We need one small holder to fix cable bundles at nine places inside and on a robot arm, so 9,000 a year. At each place there is a flat face with a single M5 thread. The bundle runs parallel to the face, or at one place at a slant to it, and is held by an ordinary cable tie up to 5 mm wide. Bundles are 11 to 23 mm thick, with their centres 22 to 28 mm above the face. They may lie on either side of the holder.

In the tightest places a cover leaves 38 mm above the face. The load is the bundle's own weight and its jerk when the arm moves, a few tens of newtons. Cables touch the part, so it must not cut them. Some places are open to the air of a dusty hall, and the part should not rust.

One shape for all nine places keeps it to a single blank and a single bend. I use 2 mm S235, laser-cut, bent to an L, tumbled to take off the edges that would cut a jacket, and zinc-plated.

The upright is 34 high, under the 38 available, and 14 wide. A slot 6 wide and 4 high, centred 18 above the face, lets the tie pass through, round the bundle and over the top edge. It works the same on either side.

The foot is 21 long, with a 5.5 mm hole 14 from the heel. The M5 button head then starts 9.25 from the heel, clear of the bend, which has an inner radius of 2. The thickest bundle, 23 mm with its centre at 24, has its underside at 12.5. The screw head ends below 5, so even this bundle can lie over the foot.

CAD program (CadQuery, mm):

```python
"""Tie bracket."""

import cadquery as cq


def angle_bracket(toe, top, width, t, r):
    """A foot along +x and an upright along +z, whose outer faces meet on the y axis."""
    return (
        cq.Workplane("XZ")
        .moveTo(r + t, 0)
        .lineTo(toe, 0)
        .lineTo(toe, t)
        .lineTo(r + t, t)
        .tangentArcPoint((t, r + t), relative=False)
        .lineTo(t, top)
        .lineTo(0, top)
        .lineTo(0, r + t)
        .tangentArcPoint((r + t, 0), relative=False)
        .close()
        .extrude(width / 2, both=True)
    )


TIE_TOE, TIE_TOP, TIE_W, TIE_T, TIE_R, TIE_HOLE = 21, 34, 14, 2, 2, 14

hole = cq.Workplane("XY").center(TIE_HOLE, 0).circle(5.5 / 2).extrude(TIE_T)

window = (
    cq.Workplane("YZ", origin=(-1, 0, TIE_TOP - 16))
    .rect(6, 4)
    .extrude(TIE_T + 2)
    .edges("|X")
    .fillet(1)
)

bracket = angle_bracket(TIE_TOE, TIE_TOP, TIE_W, TIE_T, TIE_R).cut(hole).cut(window)

result = bracket
```
